One shaft carries everything that turns in a servo motor. Datum: the mounting face, z rearward.
- Output: 14 k6, z -30 to 0, M5 centre thread. Load: 400 N sideways at z -15, 150 N inward thrust, 12 N m, 4,000 rpm.
- Seal for a 20 mm shaft, z 2.5 to 9.5.
- Bearings, pressed on: bore 20 at z 15 to 27; bore 17 at z 145 to 157.
- Rotor core: bore 25, z 38 to 118, key 8 x 7 x 70, retaining ring behind.
- Brake hub: bore 15, z 157.5 to 193, key 5 x 5 x 20, a 0.5 mm shim at each end, then a retaining ring.
- Tachometer hub: bore 12, z 202 to 230, set screw at z 218.
- Encoder: bore 10, z 245.5 to 280, set screw at z 276.
- Keys and set screws must share one angle, for timing.
- 3,000 a year.

The seats dictate a stepped bar, turned from C45 and ground between centres. The largest diameter is a 29 mm collar at z 32 to 38. From there the steps fall both ways, so the core and everything behind it slide on from the rear, and the front bearing from the front.

The weakest place is the root of the 14 mm end. There 400 N x 15 mm bends it with 22 MPa and 12 N m twists it with 22 MPa, 45 MPa combined before the notch factor. A 1 mm fillet eases the corner.

Bearing seats are 0.012 mm oversize for a press fit; the seats of core, hubs and encoder are 0.02 mm under, to slip. The seal's track is 19.9 mm, so the 20 mm bearing passes over it unharmed. It is hardened against wear by the lip.

Both keyways and both set-screw flats are milled at the same angle. That ties the tachometer to the rotor's poles. The flats also keep the set screws' burrs off the seats.

The model, in build123d:

```python
"""Shaft."""

from math import cos, radians, sin, tan
from build123d import *

def polar(radius, angle):
    return radius * cos(radians(angle)), radius * sin(radians(angle))


LEAD = 0.5  # lead-in chamfers
PITCH = {2.5: 0.45, 3: 0.5, 4: 0.7, 5: 0.8, 6: 1, 8: 1.25, 16: 1}
TAP_DRILL = {2.5: 2.05, 3: 2.5, 4: 3.3, 5: 4.2, 6: 5, 8: 6.8, 16: 15}
DRILL_POINT, DRILL_PAST = 140, 2  # degrees; pitches past a blind thread
FLANGE_T = 11
HOUSING_L = 136
SHIELD_L = 56
DRUM_L = 39
HOUSING_Z = FLANGE_T
SHIELD_Z = HOUSING_Z + HOUSING_L
DRUM_Z = SHIELD_Z + SHIELD_L
FRONT_BEARING = (20, 27, 42, 12)  # 6004: bore, inner ring, outside, width
REAR_BEARING = (17, 24.4, 40, 12)  # 6203
FRONT_BEARING_Z, REAR_BEARING_Z = 15, 145
STACK_Z, STACK_L = 42, 72
STACK_END = STACK_Z + STACK_L
CORE_BORE = 25
END_PLATE_WEB = 4
BRAKE_Z = REAR_BEARING_Z + REAR_BEARING[3]
BRAKE_L = 27
BRAKE_GAP, ARMATURE_T, BRAKE_SPRING_T = 0.3, 3.7, 0.5
BRAKE_HUB_BORE = 15
BRAKE_HUB_T = 4.5
BRAKE_SHIM = (BRAKE_HUB_BORE / 2 + 0.05, 10.5, 0.5)
BRAKE_HUB_Z = BRAKE_Z + BRAKE_SHIM[2]
BRAKE_SLEEVE_L = BRAKE_L + BRAKE_GAP + ARMATURE_T + BRAKE_SPRING_T - BRAKE_SHIM[2]
BRAKE_HUB_L = BRAKE_SLEEVE_L + BRAKE_HUB_T
TACHO_HUB_Z = 202
TACHO_HUB_BORE = 12
TACHO_SET_SCREW_AT = 16
DRUM_RECESS = 2
ARM_Z, ARM_RISE, ARM_GAP = DRUM_Z + DRUM_L - DRUM_RECESS, 5, 1.5  # the encoder's torque arm, which lies in front of it
ENCODER_Z = ARM_Z + ARM_RISE + ARM_GAP
ENCODER_BORE = 10
ENCODER_SET_SCREW_AT = 29.5
SHAFT_END_D, SHAFT_END_L, SHAFT_THREAD, SHAFT_THREAD_L, SHAFT_CENTRE_D = 14, 30, 5, 12.5, 8.5
SHAFT_END_FILLET = 1
TAIL_CENTRE_D = 4.5
SEAL_TRACK_D = 19.9  # within the seal's 20 h11; the bearing slips over it, and is centred by it
BEARING_FIT, SLIP_FIT = 0.012, 0.02
SHAFT_STEPS = [  # diameter and where it ends
    (SHAFT_END_D, 0),
    (SEAL_TRACK_D, FRONT_BEARING_Z - 1),
    (FRONT_BEARING[0] + BEARING_FIT, FRONT_BEARING_Z + FRONT_BEARING[3]),
    (25, 32),
    (29, STACK_Z - END_PLATE_WEB),
    (CORE_BORE - SLIP_FIT, STACK_END + 9),
    (22, REAR_BEARING_Z),
    (REAR_BEARING[0] + BEARING_FIT, BRAKE_Z - LEAD),
    (BRAKE_HUB_BORE - SLIP_FIT, TACHO_HUB_Z),
    (TACHO_HUB_BORE - SLIP_FIT, ENCODER_Z - 2),
    (ENCODER_BORE - SLIP_FIT, ENCODER_Z + 34),
]
ROTOR_KEY = dict(w=8, h=7, length=70, z=STACK_Z + STACK_L / 2, floor=8.5, roof=15.8)  # DIN 6885 A
BRAKE_KEY = dict(w=5, h=5, length=20, z=BRAKE_Z + 20, floor=4.5, roof=9.8)  # DIN 6885 A
ROTOR_CLIP = dict(groove=23.9, w=1.3, t=1.2, rim=3, z=STACK_END + END_PLATE_WEB + 0.3)  # DIN 471 25, clear of the longest stack
BRAKE_CLIP = dict(groove=14.3, w=1.1, t=1, rim=2.2, z=BRAKE_HUB_Z + BRAKE_HUB_L + BRAKE_SHIM[2])  # DIN 471 15
FLAT_L = 6
FLATS = [(TACHO_HUB_BORE / 2 - 0.6, TACHO_HUB_Z + TACHO_SET_SCREW_AT), (ENCODER_BORE / 2 - 0.6, ENCODER_Z + ENCODER_SET_SCREW_AT)]


def stepped(start, steps, lead=LEAD):
    """The skin of a stepped shaft from (radius, end) pairs, every outer edge chamfered."""
    corners, radii = [], [0, *(r for r, _ in steps), 0]
    for k, (r, end) in enumerate(steps):
        corners += [(max(r - lead, radii[k]), start), (r, start + lead)] if r > radii[k] else [(r, start)]
        corners += [(r, end - lead), (r - lead, end)] if r > radii[k + 2] else [(r, end)]
        start = end
    return list(dict.fromkeys(corners))


def shaft_skin(steps, lead=LEAD):
    """From (diameter, end) pairs, with a fillet where the shaft end meets its shoulder."""
    tip, chamfer_end, root, *rest = stepped(-SHAFT_END_L, [(d / 2, end) for d, end in steps], lead)
    return [tip, chamfer_end, (*root, SHAFT_END_FILLET), *rest]


SHAFT_SKIN = shaft_skin(SHAFT_STEPS)


def rounded(corners, plane=Plane.XY):
    """A polygon; a third number rounds that corner."""
    with BuildSketch(plane) as sketch:
        with BuildLine():
            Polyline(*[corner[:2] for corner in corners], close=True)
        make_face()
        for x, y, radius in (corner for corner in corners if len(corner) == 3):
            fillet(sketch.vertices().sort_by_distance((x, y, 0))[0], radius)
    return sketch.sketch


def turned(corners, mode=Mode.ADD):
    revolve(rounded(corners, Plane.XZ), Axis.Z, mode=mode)


def band(inner_r, outer_r, start, end, mode=Mode.ADD):
    turned([(inner_r, start), (outer_r, start), (outer_r, end), (inner_r, end)], mode)


def level(z):
    return Plane.XY.offset(z)


def radial(angle, r, z):
    """The plane that looks outward at this angle; its x runs along the axis."""
    return Plane(origin=(*polar(r, angle), z), x_dir=(0, 0, 1), z_dir=(*polar(1, angle), 0))


def on_face(plane, spots, under=False):
    """Places on a plane, looking up from it or down."""
    return [plane.location * Location((x, y, 0), (180 * under, 0, 0)) for x, y in spots]


def point_length(diameter):
    return diameter / 2 / tan(radians(DRILL_POINT / 2))


def tapped(places, size, depth):
    """Blind threads, with the tap drill's hole beyond them."""
    core_r, floor = TAP_DRILL[size] / 2, depth + DRILL_PAST * PITCH[size]
    with BuildPart(mode=Mode.PRIVATE) as hole:
        turned([(0, 0), (size / 2, 0), (size / 2, -depth), (core_r, -depth), (core_r, -floor), (0, -floor - point_length(2 * core_r))])
    with Locations(*places):
        add(hole.part, mode=Mode.SUBTRACT)


def grooved(floor_r, start, end):
    band(floor_r, floor_r + 3, start, end, Mode.SUBTRACT)


with BuildPart() as shaft:
    turned([(0, -SHAFT_END_L), *SHAFT_SKIN, (0, SHAFT_SKIN[-1][1])])
    tapped(on_face(level(-SHAFT_END_L), [(0, 0)], under=True), SHAFT_THREAD, SHAFT_THREAD_L)
    for r, end, way in ((SHAFT_CENTRE_D / 2, -SHAFT_END_L, 1), (TAIL_CENTRE_D / 2, SHAFT_SKIN[-1][1], -1)):
        turned([(0, end), (r, end), (0, end + way * r / tan(radians(30)))], Mode.SUBTRACT)
    for clip in (ROTOR_CLIP, BRAKE_CLIP):
        grooved(clip["groove"] / 2, clip["z"], clip["z"] + clip["w"])
    for key in (ROTOR_KEY, BRAKE_KEY):
        with BuildSketch(radial(0, key["floor"], key["z"])):
            SlotOverall(key["length"], key["w"])
        extrude(amount=key["h"], mode=Mode.SUBTRACT)
    for r, z in FLATS:
        with BuildSketch(radial(0, r, z)):
            Rectangle(FLAT_L, 2 * r)
        extrude(amount=1, mode=Mode.SUBTRACT)

result = shaft.part
```
